Two arms let a brush head rise and fall in front of a washing robot. Design the arm; we need 400 a year. All sizes are from its pivot, a 10 mm pin that must turn without grease in spray.

- Ahead: a beam 20 x 40, its rear face at 54, reaching from 38 below to 2 above. Angle brackets on both sides of the arm clamp it with two M5 screws at 39 ahead, 8 and 28 below.
- Behind: the arm's tail moves between fixed faces 30 above and 30 below, with a wall at 38 behind. An M6 screw from above, 20 behind, bears on the tail and sets the working height.
- Travel: the fixed faces must stop the head at 7 to 8 degrees nose down, and at 15 or more nose up.
- Width: 9.3 between the pin's shoulder and the support.

If the head strikes something, one arm may see 1.5 kN along its length. When the head hangs free, the screw presses with about 260 N.

The outline does the work here, so the arm is laser cut from 8 mm 6061-T6. That leaves 1.3 of the 9.3 width for the flange of a polymer bush and some play. The bush needs no grease and sits in a reamed hole of 12. At 1.5 kN it carries 1,500 / (10 x 8) = 19 MPa.

The tail sets both stops. It reaches 30 back, 26.6 above the pivot and 22 below, with corners of 2. Its top corner meets the upper face at 7.4 degrees nose down, its lower corner the other face at 18.9 degrees nose up. The top is flat from 28 to about 17 behind, so the depth screw bears on a level surface.

In front the arm ends square against the beam, from 38 below to 6 above, and two holes of 5.5 take the bracket screws. At the pivot it is about 50 deep, so bending from the screw's 260 N is slight.

The model, in build123d:

```python
"""Head arm. Lies flat about its pivot."""

from build123d import *

SIDES = (-1, 1)  # lower, upper bracket screw
CLEAR = {3: 3.4, 4: 4.5, 5: 5.5, 6: 6.6}
PIVOT_X = 362
PIVOT_Z = 72
ARM_T = 8
BUSH_D = 12
TAIL_L = 30
TAIL_LOW = 22
TAIL_TOP = 26.6
TAIL_FLAT = 14
TAIL_R = 2
BEAM_X = 426
BEAM_Z = 54
BEAM_W = 20
BEAM_H = 40
SLOT_ZS = [BEAM_Z + way * BEAM_H / 4 for way in SIDES]
BEAM_REAR = BEAM_X - BEAM_W / 2
ANGLE_LEG = 25
ANGLE_HOLE = 15


def outline(corners, plane=Plane.XY):
    """A polygon through corners (x, y, radius)."""
    with BuildSketch(plane) as sketch:
        Polygon(*[c[:2] for c in corners], align=None)
        for x, y, radius in corners:
            if radius:
                fillet(sketch.vertices().sort_by_distance((x, y, 0))[0], radius)
    return sketch.sketch


nose, low = BEAM_REAR - PIVOT_X, BEAM_Z - PIVOT_Z
with BuildPart() as arm:
    extrude(outline([(-TAIL_L, -TAIL_LOW, TAIL_R), (TAIL_FLAT - TAIL_L, -TAIL_LOW, 0), (nose - ANGLE_LEG, low - BEAM_H / 2, 10), (nose, low - BEAM_H / 2, 1), (nose, low + BEAM_H / 2 + 4, 1),
                     (TAIL_FLAT - TAIL_L, TAIL_TOP, 10), (-TAIL_L, TAIL_TOP, TAIL_R)]), ARM_T)
    Hole(BUSH_D / 2)
    with Locations(*[(nose - ANGLE_HOLE, z - PIVOT_Z) for z in SLOT_ZS]):
        Hole(CLEAR[5] / 2)

result = arm.part
```
